The block on top of a truck's lifting ram carries two chain pulleys, one on each side.

Datum: centre of the ram's shoulder, z up, y along the pulley pin.
- Ram: 35 mm rod with an M24 x 2 end 28 long, pushing up with 31 kN.
- Pulley pin: 25 mm, ground, axis at z = 57. It must slide in for assembly and must not turn in service.
- Pulleys: inner faces at y = ±40, each with a 1.8 mm thrust washer towards the block.
- Chains: their backs reach z = 96.5 over the pulleys. A flat keeper plate is screwed on top, 3 to 4 mm above them, so a slack chain can't jump out.
- Fixed and moving steelwork stands at x = -47 and x = 46.
- Indoors. 1,000 needed a year.

The neighbours ask for flat faces on all sides and a few holes, so this is a length of bright C45 flat bar, 100 x 50, sawn, milled to 76 over the two sawn ends, where the thrust washers run, then drilled, reamed and tapped in a jig. A casting or forging would need the same holes and a tool besides.

The block is 76 wide, which leaves 2 mm a side for each 1.8 mm washer. It is 100 high, so the keeper lies 3.5 mm over the chains. It is 50 deep, with 12.5 mm of steel on either side of the pin.

The ram's thread is 30 deep. Its drill point stops just under 2 mm below the pin's hole, but the push enters through the shoulder's face around the thread. On the pin, 31 kN over 25 x 76 mm is 16 MPa. The pin's hole has a chamfer at one mouth to lead it in, and an M6 set screw from the side keeps it from turning. Two M6 threads on top take the keeper.

The model, in build123d:

```python
"""Crosshead."""

import math
from build123d import *

PITCH = {3: 0.5, 4: 0.7, 5: 0.8, 6: 1, 8: 1.25, 10: 1.5, 12: 1.75, 16: 2}  # ISO 261, coarse
LEAD_IN = 0.8
ON_FLOOR = (Align.CENTER, Align.CENTER, Align.MIN)
HANGING = (Align.CENTER, Align.CENTER, Align.MAX)
ROD_THREAD = (24, 2)
ROD_STUB = 28
CROSSHEAD, CROSS_PIN_H, CROSS_PIN_D = (50, 76, 100), 57, 25
KEEPER_SCREWS = [(0, -22), (0, 22)]


def facing(x, y, z, way, x_dir=None):
    """A place whose z axis points the given way."""
    return Plane((x, y, z), x_dir=x_dir or ((0, 1, 0) if abs(way[0]) > 0.9 else (1, 0, 0)), z_dir=way).location


DOWN = (0, 0, -1)
AFT = (1, 0, 0)
NEAR = (0, -1, 0)


def turned(*points):
    """A body of revolution about z, from its half section (radius, z)."""
    with BuildPart() as body:
        with BuildSketch(Plane.XZ):
            with BuildLine():
                Polyline(*points, close=True)
            make_face()
        revolve(axis=Axis.Z)
    return body.part


def tapped(size, depth, pitch=None):
    """A blind thread that runs down from z = 0, with the tap drill's hole and point beneath it."""
    pitch = pitch or PITCH[size]
    core, floor = round(size - pitch + 0.001, 1) / 2, -depth - 3 * pitch
    return turned((0, 0), (size / 2, 0), (size / 2, -depth), (core, -depth), (core, floor), (0, floor - core * math.tan(math.radians(31))))


PIN_SCREW = (6, 12)
PIN_MOUTH = facing(0, -CROSSHEAD[1] / 2, CROSS_PIN_H, NEAR)

with BuildPart() as block:
    Box(*CROSSHEAD, align=ON_FLOOR)
    with Locations(facing(0, 0, 0, DOWN)):
        add(tapped(ROD_THREAD[0], ROD_STUB + 2, ROD_THREAD[1]), mode=Mode.SUBTRACT)
    with Locations(PIN_MOUTH):
        Cylinder(CROSS_PIN_D / 2, CROSSHEAD[1], align=HANGING, mode=Mode.SUBTRACT)
        Cone(CROSS_PIN_D / 2, CROSS_PIN_D / 2 + LEAD_IN, LEAD_IN, align=HANGING, mode=Mode.SUBTRACT)
    with Locations(facing(0, 0, CROSS_PIN_H, AFT)):
        Cylinder(PIN_SCREW[0] / 2, CROSSHEAD[0], align=ON_FLOOR, mode=Mode.SUBTRACT)
    with Locations(*[(x, y, CROSSHEAD[2]) for x, y in KEEPER_SCREWS]):
        add(tapped(6, 14), mode=Mode.SUBTRACT)

result = block.part
```
